Inside a stirrer's head a ribbed belt drives an upright spindle. This pulley sits on the spindle, just above its upper bearing. Heights are from the bearing's top.
- Spindle: 14.98 mm across, with a flat 5 mm long, centred at 17.25 mm and 7 mm from the axis. A retaining ring sits at 21 mm.
- Bearing: inner ring 19.2 mm across. The outer ring and the tube round it stand still; the tube ends at 3.5 mm, and its mouth is 24 mm wide.
- Belt: three PJ ribs at 2.34 mm pitch, its middle at 9 mm, from a 20 mm motor pulley.
- Motor: 0.23 N m, 5,000 rpm unloaded. The spindle needs 0.4 N m, and 2,200 rpm.
- From 17 mm up, a fixed dome with a 28.4 mm bore surrounds the spindle.
- Dry, closed space.
- 3,000 a year.

The ratio has to leave something over for both torque and speed. The rims are 42 mm and, on the motor, 20 mm across, and a PJ belt's cords run 1.2 mm outside each rim, so it is 44.4 / 22.4 = 1.98: 0.23 × 1.98 = 0.46 N m before losses, and 5,000 / 1.98 = 2,525 rpm unloaded.

The rim is 9 mm wide for a 7 mm belt and starts 1 mm above the fixed tube. A 19 mm boss reaches down through the tube's mouth and rests on the bearing's inner ring alone; anything wider than that ring could rub on parts that stand still.

Above the rim, a 26 mm hub turns inside the dome with 1.2 mm to spare all round. It gives an M4 set screw 5.5 mm of thread, and the screw presses on the spindle's flat, which sees 0.46 / 0.007 = 66 N. The hub ends at 21 mm, under the retaining ring.

All of this is round, so it is turned from aluminium 6061-T6 bar; only the set screw's hole is drilled across.

The part in CadQuery (millimetres):

```python
"""Spindle pulley, upright on the Z axis. z = 0 is the underside of the stirrer's head; the bearing's top is at z = 34."""

import cadquery as cq

UPPER = (15, 28, 7, 19.2)
UPPER_Z = 27
UPPER_TOP = UPPER_Z + UPPER[2]
SPACER_D = 19
BIG_D = 42
BIG_HUB_D = 26
PULLEY_Z = 38.5
PULLEY_W = 9
PULLEY_TOP = 55
RIBS = 3
RIB_PITCH = 2.34
VEE_TOP = 2
VEE_ROOT = 0.5
VEE_DEEP = 2.05
BELT_Z = PULLEY_Z + PULLEY_W / 2
SET_SCREW_Z = (PULLEY_Z + PULLEY_W + PULLEY_TOP) / 2
VEES = [BELT_Z + (k - (RIBS - 1) / 2) * RIB_PITCH for k in range(RIBS)]

d = BIG_D
hub_d = BIG_HUB_D
bore = UPPER[0]
boss_z = UPPER_TOP

r = d / 2
wheel = (
    cq.Workplane("XY", origin=(0, 0, boss_z))
    .circle(SPACER_D / 2)
    .extrude(PULLEY_Z - boss_z)
    .faces(">Z")
    .workplane()
    .circle(r)
    .extrude(PULLEY_W)
    .faces(">Z")
    .workplane()
    .circle(hub_d / 2)
    .extrude(PULLEY_TOP - PULLEY_Z - PULLEY_W)
    .faces(">Z")
    .workplane()
    .hole(bore)
)

for z in VEES:
    vee = (
        cq.Workplane("XZ")
        .polyline([
            (r, z - VEE_TOP / 2),
            (r, z + VEE_TOP / 2),
            (r - VEE_DEEP, z + VEE_ROOT / 2),
            (r - VEE_DEEP, z - VEE_ROOT / 2),
        ])
        .close()
        .revolve(360, (0, 0), (0, 1))
    )
    wheel = wheel.cut(vee)

set_screw = cq.Workplane("YZ").center(0, SET_SCREW_Z).circle(2).extrude(d)  # M4

result = wheel.cut(set_screw)
```
